Part of a lit ring round the base of an indoor robot, which shows from every side that it is live.

- Each piece covers 90° of the ring, and 40 are needed a year.
- Look: eight honeycomb windows round the whole ring, 42 mm high, their middle 56 mm above the shelf.
- Datum: robot axis and top of the shelf that the ring stands on.
- Shelf: radius 286, with M4 threads at radius 266 every 45°.
- Skirt below: its top edge is 4 mm up, inner radius 291.
- Drum above: starts 83 mm up, radius 278 outside and 276 inside, and must be centred on the ring.
- Light: self-adhesive LED strip 10 mm wide and 2 thick, shining outward through a curved opal sheet 2 mm thick.
- No load but its own weight.

Hexagons cut through a curved, flared wall would need a costly tool or many set-ups. At 40 pieces a year I print it in PA12 and paint it black.

The wall is 3 mm. It starts at radius 290, just inside the skirt, and curves in to 278 to meet the drum. A lip on top stands 6 mm up into the drum with 0.5 mm of play, and centres it.

Each piece has two whole windows, so the joints fall between windows. A window has nine whole hexagons, 14 mm across flats, between two rows of ten cut ones. Bars of about 5.6 mm remain between them.

A 4 mm floor takes one M4 screw under each window. At its inner edge a wall carries the LED strip, about 14 mm behind the opal sheet, which gives the light room to spread. The sheet is bonded behind the windows.

The part in FreeCAD (millimetres):

```python
"""Light band. A quarter, with two windows; the ring is parted between windows. Its z runs up from the floor; the top of the shelf is at 229."""

import math
import FreeCAD as App
import Part
from FreeCAD import Vector

SKIRT_TOP = 233
SHELF_TOP = 229
BAND = dict(r=278, wall=3, foot_r=290, knee=262, top=312, inner_r=254, circle=266, window=(264, 306), hexagon=14, step=4.08, columns=9, rise=17)
CLEAR = {4: 4.5}
DOWN = Vector(0, 0, -1)


def sin(angle):
    return math.sin(math.radians(angle))


def cos(angle):
    return math.cos(math.radians(angle))


def polar(r, angle, z=0):
    return Vector(r * cos(angle), r * sin(angle), z)


def shape(points, origin=Vector(0, 0, 0), x_dir=Vector(1, 0, 0)):
    """A closed, upright outline. A third number rounds that corner, or chamfers it if it is negative."""
    corners = [origin + x_dir * p[0] + Vector(0, 0, p[1]) for p in points]
    joints = []  # start, end and edges of each corner
    for i, p in enumerate(points):
        corner = corners[i]
        if len(p) == 2:
            joints.append((corner, corner, []))
            continue
        size = p[2]
        back = (corners[i - 1] - corner).normalize()
        ahead = (corners[(i + 1) % len(corners)] - corner).normalize()
        half = back.getAngle(ahead) / 2
        reach = size / math.tan(half) if size > 0 else -size
        start, end = corner + back * reach, corner + ahead * reach
        if size > 0:
            halfway = corner + (back + ahead).normalize() * (size / math.sin(half) - size)
            edge = Part.Arc(start, halfway, end).toShape()
        else:
            edge = Part.LineSegment(start, end).toShape()
        joints.append((start, end, [edge]))
    edges = []
    for i, (start, end, joint) in enumerate(joints):
        edges.append(Part.LineSegment(joints[i - 1][1], start).toShape())
        edges += joint
    return Part.Face(Part.Wire(edges))


r, wall, foot_r, knee, top, inner_r = (BAND[k] for k in ("r", "wall", "foot_r", "knee", "top", "inner_r"))
hexagon, step, columns, rise = (BAND[k] for k in ("hexagon", "step", "columns", "rise"))
middle, inside = sum(BAND["window"]) / 2, r - wall

profile = shape([(inner_r, SHELF_TOP), (foot_r, SHELF_TOP), (foot_r, SKIRT_TOP + 3, 4), (r, knee - 6, 20), (r, top), (inside + 0.5, top),
                 (inside + 0.5, top + 6, -0.5), (inside - 2, top + 6), (inside - 2, top - 2), (inside, top - 4), (inside, knee - 7), (foot_r - wall, SKIRT_TOP + 2),
                 (foot_r - wall, SKIRT_TOP), (inner_r + wall, SKIRT_TOP), (inner_r + wall, middle + 8), (inner_r, middle + 8)])
piece = profile.revolve(Vector(0, 0, 0), Vector(0, 0, 1), 90)

side, cut = hexagon / 2 / cos(30), BAND["window"][1] - middle
whole = [(side * cos(30 + 60 * k), side * sin(30 + 60 * k)) for k in range(6)]
upper = [(hexagon / 2, cut), (-hexagon / 2, cut), (-hexagon / 2, rise - side / 2), (0, rise - side), (hexagon / 2, rise - side / 2)]
cells = [(whole, k) for k in range(1 - columns, columns, 2)]
cells += [([(u, way * v) for u, v in upper], k) for way in (1, -1) for k in range(-columns, columns + 1, 2)]

tools = []
for centre in (22.5, 67.5):
    for cell, k in cells:
        a = centre + k * step / 2
        face = shape(cell, polar(inside - 1, a, middle), polar(1, a + 90))
        tools.append(face.extrude(polar(wall + 3, a)))
    tools.append(Part.makeCylinder(CLEAR[4] / 2, SKIRT_TOP - SHELF_TOP, polar(BAND["circle"], centre, SKIRT_TOP), DOWN))

result = piece.cut(tools)
Part.show(result)
```
